This member ties the two track frames of a 300 kg-payload underwater crawler together at the rear, filling the 715 mm between two upright tube faces. Measured from its middle and its underside, two 40 mm square rails butt against its front at 243 mm each side, two more against its back at 242 mm, all from 0 to 40 mm high, and posts with feet 60 mm lengthwise by 40 mm stand on top at 243 mm; gussets are welded under each outer 45 mm. Each front rail brings 1.1 kN down, and work across a bank adds 180 N m of bending at an end. It is submerged in fresh water and then stored on land; 60 a year.

The posts and rails settle the section: 60 wide gives each post its whole foot, and 40 high lets the rails butt flush. A stock 60 x 40 x 2 tube of S235 does that, sawn square to 715 mm and welded in.

The front rail's 1.1 kN acts 114 mm from the end, which makes 126 N m. With the 180 N m from the bank, the tube sees about 306 N m on 4.9 cm³, or 62 MPa. That is a quarter of yield, so a 2 mm wall is enough.

A closed tube would trap water, so two 6 mm holes in the underside let water in and out, and let wax in after coating. Lowered level, the tube keeps air above the holes: at most 1.4 litres, or 14 N of lift, which does no harm. They are 300 mm from the middle, low enough to empty it and just inboard of the gussets, which start at 312 mm.

The part in FreeCAD (millimetres):

```python
"""Rear cross tube, along z from the middle of one end; its underside faces +y and its front +x."""

import FreeCAD as App
import Part
from FreeCAD import Vector

WIDTH = 890
TRACK_W = 130
TRACK_Y = (WIDTH - TRACK_W) / 2
RAIL = 40
WIDE = 60
WALL = 2
DRAIN = 6  # water runs in and out through these holes, and the tube is waxed inside through them
GUIDE = 45


def rounded_bar(w, h, length, radius):
    bar = Part.makeBox(w, h, length, Vector(-w / 2, -h / 2, 0))
    corners = [e for e in bar.Edges if abs(e.Length - length) < 1e-6]
    return bar.makeFillet(radius, corners)


def drains(h, *stations):
    return [Part.makeCylinder(DRAIN / 2, 5.5, Vector(0, h / 2 + 0.5, z), Vector(0, -1, 0)) for z in stations]


GUIDE_Y = TRACK_Y - GUIDE / 2
length = 2 * GUIDE_Y

outer = rounded_bar(WIDE, RAIL, length, 2 * WALL)
inner = rounded_bar(WIDE - 2 * WALL, RAIL - 2 * WALL, length, WALL)
tube = outer.cut(inner)
for drain in drains(RAIL, GUIDE_Y - 300, GUIDE_Y + 300):
    tube = tube.cut(drain)

result = tube
Part.show(result)
```
